Four battery blocks stand in a row in a truck's well and are slid out through a side door for service. They need a tray that keeps the row in place.

Datum: midway between two M5 threads in the well's floor, 600 mm apart along the row.
- The row is 781 mm long, 246 mm deep and 116 kg in all. Its middle lies 3 mm toward the door.
- A foam strip, 7 mm thick when squeezed, packs the row at the back. It is glued to the tray, from 30 to 110 mm above the tray's floor.
- Room: 133 mm to the door, 137 mm to the pump unit behind, and 411 mm each way along the row.
- Braking pushes the row lengthwise with about 175 N.
- No screw head may catch a sliding block.
- 12 a year.

The blocks slide out toward the door, so the tray has three sides and is open at the fourth. The door itself closes the row in.

One sheet of 4 mm S235 does it, laser-cut and folded three times. At 12 a year that needs no tool of its own. The base is 798 x 262 mm, which leaves 4.5 mm at each end of the row and exactly the foam's 7 mm behind it. The sides are 120 mm high, so the back wall reaches above the top of the foam. The corners stay open, and nothing has to be welded.

Two M5 countersunk screws hold it down, 600 mm apart, with their heads flush with the face that the blocks slide on. They and the weight on the tray easily hold 175 N. The sheet is painted.

CAD program (CadQuery, mm):

```python
"""Battery tray. Open toward the door."""

import cadquery as cq

CLEAR = {3: 3.4, 4: 4.5, 5: 5.5, 6: 6.6, 8: 9, 10: 11, 12: 13.5, 16: 17.5, 20: 22}  # ISO 273
SUNK_HEAD = 2.24  # ISO 10642, times d
TRAY = (798, 262, 120)
TRAY_T = 4
TRAY_BEND = 5
TRAY_SCREWS = (-300, 300)


def tray(w, h, depth, t, r):
    """A sheet whose outer face lies on z = 0, with its sides and its top folded up."""
    reach = r + t
    corner = (True, False, False)
    sides = (
        cq.Workplane("XY", origin=(0, -h / 2, 0))
        .box(w, h - reach, depth, centered=corner)
        .edges("|Y and <Z")
        .fillet(reach)
    )
    between = (
        cq.Workplane("XY", origin=(0, -h / 2, t))
        .box(w - 2 * t, h - reach, depth - t, centered=corner)
        .edges("|Y and <Z")
        .fillet(r)
    )
    lid = (
        cq.Workplane("XY")
        .box(w - 2 * reach, h / 2, depth, centered=corner)
        .edges("|X and <Z and >Y")
        .fillet(reach)
    )
    below = (
        cq.Workplane("XY", origin=(0, 0, t))
        .box(w - 2 * reach, h / 2 - t, depth - t, centered=corner)
        .edges("|X and <Z and >Y")
        .fillet(r)
    )
    return sides.cut(between).union(lid.cut(below))


sheet = tray(*TRAY, TRAY_T, TRAY_BEND)

result = (
    sheet.copyWorkplane(cq.Workplane("XY", origin=(0, 0, TRAY_T)))
    .pushPoints([(x, 0) for x in TRAY_SCREWS])
    .cskHole(CLEAR[5], SUNK_HEAD * 5, 90)
)
```
